The rotor core of a servo motor is a 51 mm long stack of sheets that carries its magnets; 51,000 sheets are needed a year.

- Shaft: a straight knurl, 22.08 over its crests, which must drive the stack with up to 21 N m.
- Magnets: two rows of twelve, each magnet 25 long, 27° wide and curved to an inner radius of 23.75, with edges chamfered by 0.3.
- The rear row must stand 5° round from the front row, against cogging.
- Every magnet needs a positive stop sideways, both for placing it and for its share of the torque, 37 N.
- The sheets must stay lined up while they are pressed on.
- The field turns with the rotor, up to 3,000 rpm.

Because the field turns with the rotor, its iron loss is small, and 0.5 mm M400-50A will do.

The outline is a 47.5 circle with twelve ribs. Neighbouring magnets leave 3°, or 1.24 mm, between them; a rib 1.1 wide fits with 0.07 on each side. It is 1.3 high, enough to stop a magnet's flank above its chamfer.

As a set, the ribs stand 2.5° round from symmetry with the six pin holes. Turning over the rear half of the sheets mirrors them, and the two rows come out 5° apart from a single die.

The bore is 22 ±0.03, so the knurl bites by at least 0.05. Six 6 mm holes on a 34 circle take stacking pins. A compound die cuts bore, holes and outline in one stroke, so the magnets run true to the shaft.

CAD program (build123d, mm):

```python
"""Rotor lamination."""

from build123d import *

CORE_D, CORE_BORE = 47.5, 22
CORE_SHEET_T = 0.5
CORE_HOLES, CORE_HOLE_D, CORE_HOLE_PCD = 6, 6, 34  # for the stacking pins
POLES = 12
SKEW = 5
RIB_W, RIB_H, RIB_R = 1.1, 1.3, 0.25  # ribs between the magnets, 0.07 clear of each
RIB_ANGLES = [(k + 0.5) * 360 / POLES - SKEW / 2 for k in range(POLES)]  # the rear half of the sheets is turned over, which gives the skew

with BuildPart() as sheet:
    with BuildSketch() as outline:
        Circle(CORE_D / 2)
        with PolarLocations(CORE_D / 2, POLES, RIB_ANGLES[0]):
            Rectangle(2 * RIB_H, RIB_W)
        fillet(outline.edges().filter_by(GeomType.LINE).vertices(), RIB_R)
        Circle(CORE_BORE / 2, mode=Mode.SUBTRACT)
        with PolarLocations(CORE_HOLE_PCD / 2, CORE_HOLES):
            Circle(CORE_HOLE_D / 2, mode=Mode.SUBTRACT)
    extrude(amount=CORE_SHEET_T)

result = sheet.part
```
